At the tail of a small quadcopter an antenna must point up and back, at a height the user sets by thumb. 500 holders a year are needed, under a three-year contract.

Datum: midway between the two rear posts, at the underside of the top plate. The posts stand 10 mm to each side. They are hexagons, 3.98 mm over their rounded edges, and 25 mm long. The top plate is 1 mm thick and reaches 9 mm aft of the posts. Feet 2.5 mm high on the base plate limit the way down; they begin 2.5 mm ahead of the posts' centres. Their bracket, 16.3 mm wide, rises there between the posts and through the top plate. It holds a video unit 13 mm wide, which ends 0.5 mm ahead of the posts' centres.

The height must adjust by at least 10 mm without tools and stay where it is put. The antenna weighs up to 3 g and has a 3.5 mm stem; a hard landing multiplies its weight by 100. The tail strikes things, so the holder should yield and not snap.

The holder has to grip, slide and survive knocks, and one piece of soft TPU 95A can do all three. Over 1,500 pieces a simple mould pays.

Two sleeves, 10 mm high, ride on the posts and leave 12.5 mm of travel. Each bore narrows to 3.8 mm over a land 2 mm long at the top, so it is stretched over the hexagon's edges. The rest of the bore is free, so that a thumb can still move it. In a hard landing the antenna's 2.9 N and 1.3 N from the holder's own 1.3 g, 4.2 N in all, must not shift it, which is to be tested.

A yoke 2 mm thick joins the sleeves to a tube, 7 mm outside and 20 mm long, rising at 42° just behind the top plate's edge. Its bore is 3.5 mm at the mouth and tapers inward for the core pin. A slit 13 mm long lets the tube spring round the stem. A gusset fills the wedge between yoke and tube.

CAD program (FreeCAD, mm):

```python
"""Antenna holder. About the middle between its sleeves, with their top at z = 0. Sleeves and yoke are widest level with the tube's heel."""

import math
import FreeCAD as App
import Part
from FreeCAD import Vector

HEAD_H = 1.3
LEAD_IN = 0.3  # height of the lead-ins at the sleeves' mouths and under their lands
BOTTOM_T = 1.5
STANDOFF_LENGTH = 25
BOTTOM_Z = HEAD_H
DECK_Z = BOTTOM_Z + BOTTOM_T
TOP_Z = DECK_Z + STANDOFF_LENGTH
STANDOFF_X = 10
TAIL_Y = 56.5
SLEEVE_BORE = 4  # a round sleeve rides on the standoff's six edges with 0.02 of play, however the hexagon is turned
DRAFT = 0.5
HOLDER_SLEEVE_D, HOLDER_SLEEVE_H = 6.3, 10
HOLDER_GRIP, HOLDER_LAND = 0.2, 2  # the sleeves' bore is this much narrower over a short land, so that a thumb moves it
YOKE_T, YOKE_H, YOKE_ROOT, YOKE_REACH = 2, 4.6, 1, 7.8
TUBE_D, TUBE_BORE, TUBE_LENGTH, TUBE_ANGLE = 7, 3.5, 20, 42
SLIT_W, SLIT_LENGTH = 1.4, 13  # the slit lets the tube spring round an antenna's stem
TUBE_Y, TUBE_Z = 64, 21.2
LEAN = math.tan(math.radians(DRAFT))

TUBE_PLANE = App.Placement(Vector(0, TUBE_Y - TAIL_Y, TUBE_Z - TOP_Z), App.Rotation(Vector(1, 0, 0), TUBE_ANGLE - 90))


def on_tube(up, along):
    """y and z in the holder of a point on the tube's middle plane."""
    point = TUBE_PLANE.multVec(Vector(0, -up, along))
    return point.y, point.z


def polygon(points):
    return Part.Face(Part.makePolygon(points + points[:1]))


def turned(points, x):
    """Solid of revolution about the upright axis at x, from points of radius and z."""
    face = polygon([Vector(x + r, 0, z) for r, z in points])
    return face.revolve(Vector(x, 0, 0), Vector(0, 0, 1), 360)


def rounded(before, middle, after):
    """Closed wire through the points, with an arc over middle between the two runs of points."""
    edges = [Part.makeLine(a, b) for a, b in zip(before, before[1:])]
    edges.append(Part.Arc(before[-1], middle, after[0]).toShape())
    run = after + before[:1]
    edges += [Part.makeLine(a, b) for a, b in zip(run, run[1:])]
    return Part.Wire(edges)


heel, root = on_tube(TUBE_D / 2, 0), on_tube(0, 0)
waist, foot = heel[1], -HOLDER_SLEEVE_H
outside, bore, land = HOLDER_SLEEVE_D / 2, SLEEVE_BORE / 2, (SLEEVE_BORE - HOLDER_GRIP) / 2
mouth = bore + LEAN * (HOLDER_SLEEVE_H - HOLDER_LAND)

# The yoke's two arms end inside the sleeves and meet in a round outer and a sharp inner corner
half = YOKE_T / 2
inset = -LEAN * waist
up = Vector(0, 0, -waist)
tip = Vector(0, YOKE_REACH, waist)
right_end, left_end = Vector(STANDOFF_X, YOKE_ROOT, waist), Vector(-STANDOFF_X, YOKE_ROOT, waist)
right = Vector(YOKE_REACH - YOKE_ROOT, STANDOFF_X, 0).normalize()  # outward normals of the arms
left = Vector(-right.x, right.y, 0)
corner = tip - Vector(0, half / right.y, 0)

yoke = Part.Face(rounded(
    [corner, right_end - right * half, right_end + right * half, tip + right * half],
    tip + Vector(0, half, 0),
    [tip + left * half, left_end + left * half, left_end - left * half],
))


def knee(inset, rise):
    """Outline of the yoke's middle, between the arms' square ends at the inner corner."""
    c, t, r = corner + rise, tip + rise, half - inset
    return rounded(
        [c, c + right * (half + r), t + right * r],
        t + Vector(0, r, 0),
        [t + left * r, c + left * (half + r)],
    )


# A gusset flush with the tube's lower end fills the wedge between yoke and tube
gusset = yoke.extrude(Vector(0, 0, root[1] - waist))
beyond = Part.makeBox(60, 60, 30, Vector(-30, -30, 0)).transformed(TUBE_PLANE.toMatrix())
holder = gusset.common(beyond)
holder = holder.fuse(yoke.extrude(Vector(0, 0, -YOKE_H - waist)))

# The yoke's drafted upper part, with its inner corner rounded towards the top
middle = Part.makeLoft([knee(0, Vector(0, 0, 0)), knee(inset, up)], True, True)
middle = middle.cut(Part.makeCone(0, inset, -waist, corner))
arms = []
for end, normal in ((left_end, left), (right_end, right)):
    section = polygon([
        end - normal * half,
        end + normal * half,
        end + normal * (half - inset) + up,
        end - normal * (half - inset) + up,
    ])
    arms.append(section.extrude(corner - end + normal * half))
upper = middle.multiFuse(arms).removeSplitter()
holder = holder.fuse(upper).removeSplitter()

tube = Part.makeCylinder(TUBE_D / 2, TUBE_LENGTH).transformed(TUBE_PLANE.toMatrix())
holder = holder.fuse(tube).removeSplitter()
tube_bore = Part.makeCone(TUBE_BORE / 2 - LEAN * TUBE_LENGTH, TUBE_BORE / 2, TUBE_LENGTH)
holder = holder.cut(tube_bore.transformed(TUBE_PLANE.toMatrix()))
slit = Part.makeBox(SLIT_W, TUBE_D, SLIT_LENGTH, Vector(-SLIT_W / 2, -TUBE_D, TUBE_LENGTH - SLIT_LENGTH))
holder = holder.cut(slit.transformed(TUBE_PLANE.toMatrix()))

for x in (-STANDOFF_X, STANDOFF_X):
    sleeve = turned([(0, 0), (outside + LEAN * waist, 0), (outside, waist), (outside - LEAN * (waist - foot), foot), (0, foot)], x)
    holder = holder.fuse(sleeve).removeSplitter()
    hole = turned([(0, 0), (land, 0), (land, -HOLDER_LAND), (bore, -HOLDER_LAND - LEAD_IN), (mouth, foot + LEAD_IN), (mouth + LEAD_IN, foot), (0, foot)], x)
    holder = holder.cut(hole)

result = holder.removeSplitter()
Part.show(result)
```
